- This part joins a vial turret to its bearings and its drive. Heights are from the underside of the lower bearing.
- Bearings: two 688 (8 x 16 x 5), at 0 to 5 mm and 25 to 30 mm. A loose sleeve, 13 mm across, stands between their inner rings and must be kept central.
- Belt pulley: its top face is at 9.5 mm. It has a 20.1 mm centre hole, a 2.8 mm web and three 3.3 mm holes at 14.3 mm radius, and takes M3 x 6 screws from below.
- Tray: its underside is at 13 mm, its centre hole 20.2 mm. A 3 mm pin at 15 mm radius, midway between two pulley screws, sets its angle.
- Dome: a 20.4 mm hole, top at 32 mm. A hand-turned cap with 7 mm of M20 x 1 thread clamps dome and tray from there.
- Loads: 0.5 N m of drive torque, and 50 N down at 103.5 mm radius.
- Quantity: 2,000 a year.

Two bearings 25 mm apart turn the 5.2 N m of the rim load into about 207 N each, so their seats must be in line and hard enough to keep a press fit. I turn the hub from 6061-T6, from both ends.

The body is 20 mm across, which passes pulley, tray and dome and leaves 2 mm of wall round the bearings. The seats are 15.99 mm for a light press. Between them the bore narrows to 13.5 mm. That gives both outer rings a shoulder, and keeps the sleeve within 0.25 mm of centre while the spindle is pushed through.

A 38 mm flange, 3.5 mm thick, carries the tray on top and the pulley below. The M3 screws get 3.2 mm of thread in it and don't come through to the tray. The pin is pressed into the same flange.

The M20 x 1 thread starts above the upper bearing, so it doesn't thin the wall there. It stands 6 mm above the dome for the cap.

CAD program (CadQuery, mm):

```python
"""Hub. The underside of the lower bearing, the brief's zero, is at z = 53."""

from math import cos, radians, sin
import cadquery as cq

PRESS = 0.02  # interference of pins in reamed holes; bearings take half
TRAY_T = 2
DECK_Z = 68
HUB_D, HUB_BOTTOM, HUB_TOP, HUB_FLANGE_D, HUB_FLANGE_T = 20, 53, 91, 38, 3.5
HUB_SCREW_R, HUB_PIN_R, HUB_PIN_ANGLE = 14.3, 15, 60
BEARING = (8, 16, 5)
BEARING_GAP = 20


def polar(r, angle):
    return r * cos(radians(angle)), r * sin(radians(angle))


BEARINGS_Z = (HUB_BOTTOM, HUB_BOTTOM + BEARING[2] + BEARING_GAP)
FLANGE_TOP = DECK_Z - TRAY_T
HUB_SCREWS = [polar(HUB_SCREW_R, a) for a in (0, 120, 240)]
HUB_THROAT = 13.5


def make_hub():
    r, seat, flange = HUB_D / 2, (BEARING[1] - PRESS / 2) / 2, HUB_FLANGE_D / 2
    section = [  # the neck's end is threaded M20 x 1 for the cap
        (seat + 0.3, HUB_BOTTOM),
        (r - 0.4, HUB_BOTTOM),
        (r, HUB_BOTTOM + 0.4),
        (r, FLANGE_TOP - HUB_FLANGE_T),
        (flange, FLANGE_TOP - HUB_FLANGE_T),
        (flange, FLANGE_TOP),
        (r, FLANGE_TOP),
        (r, HUB_TOP - 0.7),
        (r - 0.7, HUB_TOP),
        (seat + 0.3, HUB_TOP),
        (seat, HUB_TOP - 0.3),
        (seat, BEARINGS_Z[1]),
        (HUB_THROAT / 2, BEARINGS_Z[1]),
        (HUB_THROAT / 2, HUB_BOTTOM + BEARING[2]),
        (seat, HUB_BOTTOM + BEARING[2]),
        (seat, HUB_BOTTOM + 0.3),
    ]
    return (
        cq.Workplane("XZ")
        .polyline(section)
        .close()
        .revolve(360, (0, 0), (0, 1))
        .copyWorkplane(cq.Workplane("XY", origin=(0, 0, FLANGE_TOP)))
        .pushPoints(HUB_SCREWS)
        .hole(3, HUB_FLANGE_T)
        .pushPoints([polar(HUB_PIN_R, HUB_PIN_ANGLE)])
        .hole(3 - PRESS, HUB_FLANGE_T)
    )


result = make_hub()
```
